The stem of a spray gun, a hollow plastic tube 50 mm across with a 6 mm wall, lies in a two-part clamp. Design the lower part.

Origin on the stem's axis, y down, x across the stem. Underneath, a flat pedestal at y = 39 supports it; it is 32 mm long along the stem and 45 mm across. Two M5 screws come up through it at x = ±11 and stand 9 mm proud. The upper part drops on from above with two M6 screws at x = ±32, which reach 11 mm below the axis. The halves stay 2 mm apart.

The operator slides and turns the stem by hand, then locks it. The gun's weight tips it nose-down with up to 15 N m. Overspray and thinner get everywhere. Allow for 300 a year.

A hollow plastic stem must be held without crushing it, so the half bore fits it over the full 32 mm of the pedestal. The tipping moment then adds 6 × 15,000 / (32² × 50) = 1.8 N/mm² at the bore's ends. Two M6 screws at 2 kN press with 4,000 / (50 × 32) = 2.5 N/mm², so the stem stays seated. More force would only make the plastic creep.

The part is milled from 6061-T6, 80 mm across. That leaves 4 mm between bore and M6 thread, and 5 mm outside. These threads end 16 mm below the axis, beyond the screws' reach.

From below, two M5 holes are tapped 13 mm deep. They stop about 2.5 mm short of the bore, so the stem meets an unbroken surface. The lower corners are rounded to 22 mm, which still leaves a 36 mm flat on the pedestal.

The model, in CadQuery:

```python
"""Stem cradle."""

import cadquery as cq

SPLIT, GUN_UP = 2, 70
PEDESTAL_H = 31
RING_W = 80
RING_T = 32
RING_R = 22
RING_SCREW = 32
TIE_SCREW = 11
STEM_D = 50


def ring_half(height):
    return (
        cq.Workplane("XY", origin=(0, SPLIT / 2, 0))
        .box(RING_W, height - SPLIT / 2, RING_T, centered=(True, False, True))
        .edges("|Z and >Y")
        .fillet(RING_R)
        .cut(cq.Workplane("XY").circle(STEM_D / 2).extrude(RING_T, both=True))
    )


ring_screws = (
    cq.Workplane("XZ")
    .pushPoints([(s * RING_SCREW, 0) for s in (-1, 1)])
    .circle(6 / 2)
    .extrude(-16)
)
tie_screws = (
    cq.Workplane("XZ", origin=(0, GUN_UP - PEDESTAL_H, 0))
    .pushPoints([(s * TIE_SCREW, 0) for s in (-1, 1)])
    .circle(5 / 2)
    .extrude(13)
)

result = ring_half(GUN_UP - PEDESTAL_H).cut(ring_screws).cut(tie_screws)
```
